- Joins a toy robot's upper arm to its claw, rigidly, with the elbow bent by 41.5°.
- Datum: the elbow's centre; x runs along the forearm to the wrist.
- Upper arm (two ABS halves that close round the joint): its end face lies 2.6 mm from the datum, square to its own axis. In it is a socket 7.1 × 5.9 mm, the longer side in the plane of the bend, tapering 5° per side, 7.6 mm deep.
- A 2 mm pin crosses the socket 4.6 mm from that face, square to the plane of the bend.
- Claw (ABS): round peg, 3.8 mm in diameter and 5 mm long. The wrist face is at x 21.5, and the claw's tip 13 mm beyond it.
- Left and right upper arms are mirror images; one forearm must fit both.
- Load: 20 N at the claw's tip, any direction.
- 400,000 a year.

One piece for both arms has to be symmetrical about the plane of the bend, so the body is round and the tenon lies in that plane. ABS lets both ends be cemented.

The tenon fills the socket at 7 × 5.8 mm, with a cross-hole for the pin, so a pull does not hang on cement alone. At its root, a load in the plane of the bend gives 20 N × 36.5 mm = 730 N mm. Taken as an ellipse, the section has 28 mm³, which gives 26 MPa. A load square to that plane is worse: it bends the root with 20 N × 28.4 mm = 570 N mm on 23 mm³, which gives 25 MPa, and twists it with 20 N × 22.9 mm = 460 N mm, which adds 10 MPa of shear. Together they count as 30 MPa, under the 40 MPa or so at which ABS yields.

The body tapers from 10 mm at the elbow to 6.8 mm, with a 7.7 mm cuff at the wrist. A 3.9 mm bore takes the claw's peg and runs on to the elbow, which thins the thick end. A slide forms it. It stops about 1 mm short of the tenon's face, so the root stays solid.

The model, in build123d:

```python
"""Forearm. Along X from the middle of the elbow; its tenon is pinned and cemented between the halves of the upper arm."""

import math
from build123d import *

CUT = Mode.SUBTRACT
PX = (1, 0, 0)
NX = (-1, 0, 0)
PY = (0, 1, 0)
PZ = (0, 0, 1)
DRAFT = 0.6
PLAY = 0.1
UPPER_ARM_SLOPE = 12
ELBOW = 15
ELBOW_SEAM = 12.4
FOREARM_RISE, FOREARM_L, ELBOW_R, WRIST_R, CUFF_R, CUFF_L = 29.5, 21.5, 5, 3.4, 3.85, 5
TENON, TENON_L, TENON_TAPER, TENON_PIN_X, TENON_PIN_D = (3.5, 2.9, 2.6), 7.4, 5, -7.8, 2  # half width, half height and corner
HAND_PEG = 3.8


def slope(degrees):
    return math.tan(math.radians(degrees))


def polar(r, degrees):
    return r * math.cos(math.radians(degrees)), r * math.sin(math.radians(degrees))


def cone(at, along, d, length, draft=DRAFT):
    """A round boss or core pin: d at its root, thinner by the draft toward its tip."""
    plane = Plane(at, z_dir=along)
    return Solid.make_cone(d / 2, d / 2 - length * slope(draft), length, plane) if draft else Solid.make_cylinder(d / 2, length, plane)


def block(xs, ys, zs, grows=None, draft=DRAFT):
    """A block between the given limits; as a rib it thins by the draft along the way that it grows."""
    lo, hi = Vector(*map(min, (xs, ys, zs))), Vector(*map(max, (xs, ys, zs)))
    if grows is None:
        return Solid.make_box(*(hi - lo), Plane(lo))
    length = abs((hi - lo).dot(Vector(grows)))
    root = Plane((lo + hi) / 2 - Vector(grows) * length / 2, x_dir=PY if grows[0] else PX, z_dir=grows)
    w, h, lean = abs((hi - lo).dot(root.x_dir)), abs((hi - lo).dot(root.y_dir)), 2 * length * slope(draft)
    return Solid.make_loft([Wire.make_rect(w, h, root), Wire.make_rect(w - lean, h - lean, root.offset(length))], True)


def belt(circles):
    """The outline that runs anticlockwise round the circles (x, y, r)."""
    def outline(inset):
        normals = [math.degrees(math.atan2(b[1] - a[1], b[0] - a[0]) - math.acos((a[2] - b[2]) / math.dist(a[:2], b[:2]))) for a, b in zip(circles, circles[1:] + circles[:1])]
        arcs = []
        for (x, y, r), start, end in zip(circles, normals[-1:] + normals, normals):
            arcs.append([Vector(x, y) + Vector(polar(r - inset, start + f * ((end - start) % 360))) for f in (0, 0.5, 1)])
        return Wire([e for a, b in zip(arcs, arcs[1:] + arcs[:1]) for e in (Edge.make_three_point_arc(*a), Edge.make_line(a[2], b[0]))])
    return outline


def rounded_box(half_x, half_y, r, at=(0, 0)):
    return belt([(at[0] + sx * (half_x - r), at[1] + sy * (half_y - r), r) for sx, sy in ((1, -1), (1, 1), (-1, 1), (-1, -1))])


def drawn(outline, start, end, inset=0.0, draft=DRAFT, plane=Plane.XY):
    """The outline drawn along the plane's normal from start to end, narrowing by the draft."""
    lean = abs(end - start) * slope(draft)
    return Solid.make_loft([outline(inset).moved(plane.offset(start).location), outline(inset + lean).moved(plane.offset(end).location)], True)


def tenon(play=0.0):
    """The forearm's tapered tenon, as it lies in the upper arm."""
    return drawn(rounded_box(*TENON), -ELBOW_SEAM - 0.3, TENON_L - ELBOW_SEAM + 4 * play, -play, TENON_TAPER, Plane.YZ)


ELBOW_BEND = FOREARM_RISE + UPPER_ARM_SLOPE

cuff, socket = FOREARM_L - CUFF_L, Plane.XY.rotated((0, 0, 180 + ELBOW_BEND))
with BuildPart() as forearm:
    with BuildSketch(Plane((0, 0, 0), PX, (0, 1, 1))):
        with BuildLine():
            RadiusArc((-ELBOW_R, 0), (0, ELBOW_R), ELBOW_R)
            TangentArc((0, ELBOW_R), (cuff, WRIST_R), tangent=(1, 0))
            Polyline((cuff, WRIST_R), (cuff + 0.3, CUFF_R - 0.1), (FOREARM_L - 0.4, CUFF_R), (FOREARM_L, CUFF_R - 0.4), (FOREARM_L, 0), (-ELBOW_R, 0))
        make_face()
    revolve(axis=Axis.X)
    seam = ELBOW - ELBOW_SEAM - 0.04
    add(block((seam, 12), (-8, 8), (-8, 8)).moved(socket.location), mode=CUT)
    add((tenon() - cone((TENON_PIN_X, 0, -4), PZ, TENON_PIN_D + PLAY, 8, 0)).moved(socket.location * Pos(ELBOW, 0, 0)))
    add(cone((FOREARM_L, 0, 0), NX, HAND_PEG + 0.1, FOREARM_L + 0.5), mode=CUT)

result = forearm.part
```
